Cover the middle of a cabinet's left side. The frame behind has a 40 mm square tube along the bottom and another along the top, 684 mm over their outer faces, with nothing to fix to between them. Seams with the neighbouring skins lie 245 and 720 mm from the cabinet's rear, and each neighbour stops 0.75 mm short of its seam. M4 threads sit in the underside of the lower tube and the top of the upper one, 280 and 680 mm from the rear and 20 mm in from the frame's outer face. The machine's body begins 1.5 mm above the upper tube, but over the threads there it is open for about 70 mm, so screw heads have room. No screw may show from the side, and the unit is knocked about in transport. Yearly need: 300.

Screws can only go in from below and above, so the skin becomes a channel that wraps the frame. It is 1.5 mm DC01, laser cut and folded, which just fills the gap under the machine's body. The face is 687 mm high and 473.5 mm long, so each seam shows an even 1.5 mm gap.

Two flanges reach 32 mm inward from the frame's outer face, past the screw line at 20 mm, and each has two 4.5 mm holes. The side face stays unbroken. The folds also stiffen the top and bottom edges against knocks. The two 687 mm edges at the seams are plain; they and the middle of the face have no support and can still be dented. The bends have a 1.5 mm inner radius, equal to the sheet.

CAD program (CadQuery, mm):

```python
"""Left middle strip. x runs forward from the cabinet's rear, y to the right from the machine's middle, z up from the floor; the frame's outer face is at y = -822."""

import cadquery as cq

CLEAR = {2: 2.4, 2.5: 2.9, 3: 3.4, 4: 4.5, 5: 5.5, 6: 6.6, 8: 9}

HALF = 822
CABINET_BOTTOM = 65
CABINET_TOP = 752
TUBE = 40
STEEL = 1.5
SIDE_TUBE_Y = HALF - TUBE / 2
STRIP_SEAMS, SEAM_GAP = (245, 720), 1.5

x0 = STRIP_SEAMS[0] + SEAM_GAP / 2
x1 = STRIP_SEAMS[1] - SEAM_GAP / 2
height = CABINET_TOP - CABINET_BOTTOM

# A cabinet side skin, folded in under and over the frame.
inside = (
    cq.Workplane("YZ", origin=(x0, 0, 0))
    .moveTo(-HALF, CABINET_BOTTOM + STEEL)
    .rect(32, height - 2 * STEEL, centered=False)
    .extrude(x1 - x0)
    .edges("|X and <Y")
    .fillet(STEEL)
)
strip = (
    cq.Workplane("YZ", origin=(x0, 0, 0))
    .moveTo(-HALF - STEEL, CABINET_BOTTOM)
    .rect(32 + STEEL, height, centered=False)
    .extrude(x1 - x0)
    .edges("|X and <Y")
    .fillet(2 * STEEL)
    .cut(inside)
)

# Clearance holes through both flanges
strip = (
    strip.copyWorkplane(cq.Workplane("XY", origin=(0, 0, CABINET_TOP)))
    .pushPoints([(x, -SIDE_TUBE_Y) for x in (280, 680)])
    .hole(CLEAR[4])
)

result = strip
```
